Please design the lid of a cooling channel in the underside of a lamp house. We build 24 a year. Radii and angles are from the lamp house's axis.

- Lamp house: 6061 aluminium, flat underside. The open channel is 13 mm wide on R27 and runs 290° round, with its ends centred at −5° and −75°.
- Water goes in at one end of the channel and out at the other, through G1/8 unions with 6 mm of thread and a 14 mm hexagon.
- A foam gasket with an 84 mm bore lies round the lid on the same face. Leave room for the joint inside it.
- Pressure: 4 bar in service, 10 bar on test.
- Mains terminals are close by, so the joint must stay tight for good, without a seal that ages.

A weld all round gives a joint with no rubber in it, so the lid is made of 6061-T6 like the lamp house. It is milled from plate and left bare, as anodising would spoil the weld.

The disc is 76 mm across. The channel reaches R33.5, so 4.5 mm of land lies outside it, and 4 mm remains between disc and gasket for the weld.

Water may creep under the whole disc. At 10 bar the stress in the middle is then about 1.25 × 1.0 × (38/10)² = 18 MPa with 10 mm of thickness, which is low even for welded 6061. The same 10 mm takes the unions' 6 mm of thread with 4 mm to spare.

Two G1/8 holes go through on R27, at −5° and −75°, right over the channel's ends. They are 2 × 27 × sin 35° = 31 mm apart, so about 15 mm is left between the hexagons' corners for a spanner.

The part in OpenSCAD (millimetres):

```openscad
// Water cover.
// TIG welded all round to the bare lamp house, and tested at 10 bar.

$fn = 96;

water_r = 27;
water_ports = [-5, -75];
water_cover_r = 38;
water_cover_t = 10;
pipe_thread = 9.73;
eps = 0.01;

module water_cover() {
    difference() {
        translate([0, 0, -water_cover_t])
            cylinder(r = water_cover_r, h = water_cover_t);

        for (a = water_ports)
            rotate([0, 0, a])
                translate([water_r, 0, -water_cover_t - eps])
                    cylinder(d = pipe_thread, h = water_cover_t + 2 * eps);
    }
}

water_cover();
```
